- First wheel of a toy's clockwork train, and the driven half of its winding ratchet.
- Runs free on a 3 mm brass arbor, between faces 0.7 mm apart.
- Drives a pinion 7.2 mm away: module 0.3, 8 leaves, 20°, profile shift +0.3. Ratio 5 to 1.
- A spring disc on the arbor has two opposite fingers, 2.6 to 3.7 mm out from the axis. Their ends lie 2.69 mm ahead of a parallel line through the axis. The tips reach up to 0.45 mm past the wheel's face under load, and must not come out behind.
- Torque 28 N mm, 15 rpm at most, a drop of oil.
- Made 100,000 times a year.

The pinion and the ratio settle the teeth: 40 at module 0.3, with a shift of −0.3 to match the pinion's +0.3 and keep the 7.2 mm centres. The tooth load is 28 / 6 = 4.7 N, light for mild steel. The wheel is stamped from DC01 in one stroke, after its windows are pierced.

The fingers set the thickness. At 0.6 mm their tips stay 0.15 mm short of the far face, while 0.4 mm sheet would let them through.

Six windows catch a finger every 60°. Each has a straight driving edge 0.02 mm beyond the finger's end, and starts 0.3 mm inside the finger. Its outer edge is straight and stays at least 0.2 mm outside the circle of the finger's corner, so only the sloped tip touches the wheel in winding. The window ends within a radius of 4.9 mm and leaves a rim of at least 0.66 mm under the teeth. The bore is 3.1 mm, for free running.

The model, in CadQuery:

```python
"""Main wheel."""

import math
import cadquery as cq

PLAY = 0.1
MODULE, SHIFT, BACKLASH = 0.3, 0.3, 0.05
MAIN_TEETH = 40
MAIN_T = 0.6
ARBOR_D = 3
RATCHET_T = 0.15
FINGER_IN = 2.6
FINGER_W = 1.1
FINGER_BEND, FINGER_BEND_R, FINGER_ANGLE, FINGER_TIP = 1.4, 0.6, 20, 1.1
WINDOWS, WINDOW_FROM, WINDOW_PLAY = 6, 1.1, 0.3


def polar(r, angle):
    return r * math.cos(math.radians(angle)), r * math.sin(math.radians(angle))


def tooth_flank(teeth, shift):
    """Radius and half angle along the involute flank of a tooth, from root to tip."""
    pitch, alpha = MODULE * teeth / 2, math.radians(20)
    base, root, tip = pitch * math.cos(alpha), pitch - MODULE * (1.25 - shift), pitch + MODULE * (1 + shift)
    involute = lambda a: math.tan(a) - a
    thick = MODULE * (math.pi / 2 + 2 * shift * math.tan(alpha)) - (BACKLASH if shift < 0 else 0)
    half = lambda r: math.degrees(thick / (2 * pitch) + involute(alpha) - involute(math.acos(min(base / r, 1))))
    low = max(base, root)
    return [(r, half(r)) for r in ([root] if low > root else []) + [low, (low + tip) / 2, tip]]


def gear_outline(teeth, shift):
    """A gear with a tooth on +x."""
    flank = tooth_flank(teeth, shift)
    root, foot = flank[0]
    outline = cq.Workplane("XY").moveTo(*polar(root, foot - 360 / teeth))
    for k in range(teeth):
        mid = 360 * k / teeth
        up = [polar(r, mid - half) for r, half in flank]
        down = [polar(r, mid + half) for r, half in reversed(flank)]
        outline = outline.lineTo(*up[0])
        if len(flank) > 3:
            outline = outline.lineTo(*up[1])
        outline = outline.threePointArc(*up[-2:]).lineTo(*down[0]).threePointArc(*down[1:3])
        if len(flank) > 3:
            outline = outline.lineTo(*down[3])
    return outline.close()


FINGER_END = FINGER_BEND + (FINGER_BEND_R + RATCHET_T) * math.sin(math.radians(FINGER_ANGLE)) + FINGER_TIP * math.cos(math.radians(FINGER_ANGLE))
WINDOW_TO, WINDOW_IN, WINDOW_R = FINGER_END + 0.02, FINGER_IN - WINDOW_PLAY, math.hypot(FINGER_END, FINGER_IN + FINGER_W) + WINDOW_PLAY
WINDOW = [(u, WINDOW_IN) for u in (WINDOW_FROM, WINDOW_TO)] + [(u, math.sqrt(WINDOW_R**2 - u * u)) for u in (WINDOW_TO, WINDOW_FROM)]
t = MAIN_T
bore = ARBOR_D + PLAY
window = cq.Workplane("XY").polyline(WINDOW).close().extrude(t).edges("|Z").fillet(0.25)

part = gear_outline(MAIN_TEETH, -SHIFT).extrude(t).faces(">Z").workplane().hole(bore)
for k in range(WINDOWS):
    part = part.cut(window.rotate((0, 0, 0), (0, 0, 1), 360 * k / WINDOWS))

result = part
```
